- Carries one rear caster of an AGV on the end of a pivoting cross beam.
- Datum: the caster's swivel axis, x pointing outboard, z = 0 at the caster plate's top face.
- Caster plate below: 100 mm along x by 85 mm, with four M8 screws on 80 × 60 mm that reach 12 mm above it.
- Cross beam: an upright steel plate 15.9 mm thick, centred on y = 0. Its top edge lies at z = 0 from x = −165 to −88, and steps up 16.7 mm at x = −165.
- The caster's wheels trail by 30 mm and swivel fully.
- Load: 2.7 kN up in normal use, 5.4 kN when one caster carries the beam alone.
- Two per carrier, 400 a year.

I lay a flat plate on the beam's ledge and weld it along both sides, with its root against the step. The caster bolts up from below, so the plate needs threads as deep as its screws: 12.7 mm S355 takes all 12 mm.

The worst moment comes when the wheels trail outboard, 118 mm from the ledge's end: 5.4 kN × 0.118 m = 637 N m. The plate is 91 mm wide there, which gives 260 MPa, below the steel's 355 yield, for a rare case.

That width also backs the caster plate with 3 mm to spare all round. Inboard of x = −100 the plate narrows to 44 mm at the root, where the beam below takes over. It is laser cut, with the four holes tapped afterwards.

The part in FreeCAD (millimetres):

```python
"""Beam arm. The swivel's axis at the origin."""

import FreeCAD as App
import Part
from FreeCAD import Vector

THICK = 12.7
SLIP = 0.2  # play of a tab, a lap or a welded seat
CASTER_X = 270
CASTER_PLATE, CASTER_HOLES = (100, 85), (80, 60)
BEAM_STEP = 105
CORNERS = [(1, -1), (-1, -1), (-1, 1), (1, 1)]


def grid_of(across, along, at=(0, 0)):
    return [(at[0] + sx * across / 2, at[1] + sy * along / 2) for sx, sy in CORNERS]


def pierce(plate, d, spots):
    """Round holes through the plate."""
    return plate.cut([Part.makeCylinder(d / 2, THICK, Vector(x, y, 0)) for x, y in spots])


def outline(points):
    """A plate of closed outline; a third number rounds that corner."""
    corners = [Vector(p[0], p[1], 0) for p in points]
    wire = Part.makePolygon(corners + corners[:1])
    plate = Part.Face(wire).extrude(Vector(0, 0, THICK))
    for x, y, r in (p for p in points if len(p) == 3):
        middle = Vector(x, y, THICK / 2)
        edges = [e for e in plate.Edges if e.CenterOfMass.distanceToPoint(middle) < 0.001]
        plate = plate.makeFillet(r, edges)
    return plate


root, (w, d) = BEAM_STEP + SLIP - CASTER_X, CASTER_PLATE
p = outline([(w / 2 + 3, -d / 2 - 3, 10), (w / 2 + 3, d / 2 + 3, 10), (-w, d / 2 + 3, 20), (root, 22, 5), (root, -22, 5), (-w, -d / 2 - 3, 20)])
p = pierce(p, 8, grid_of(*CASTER_HOLES))

result = p
Part.show(result)
```
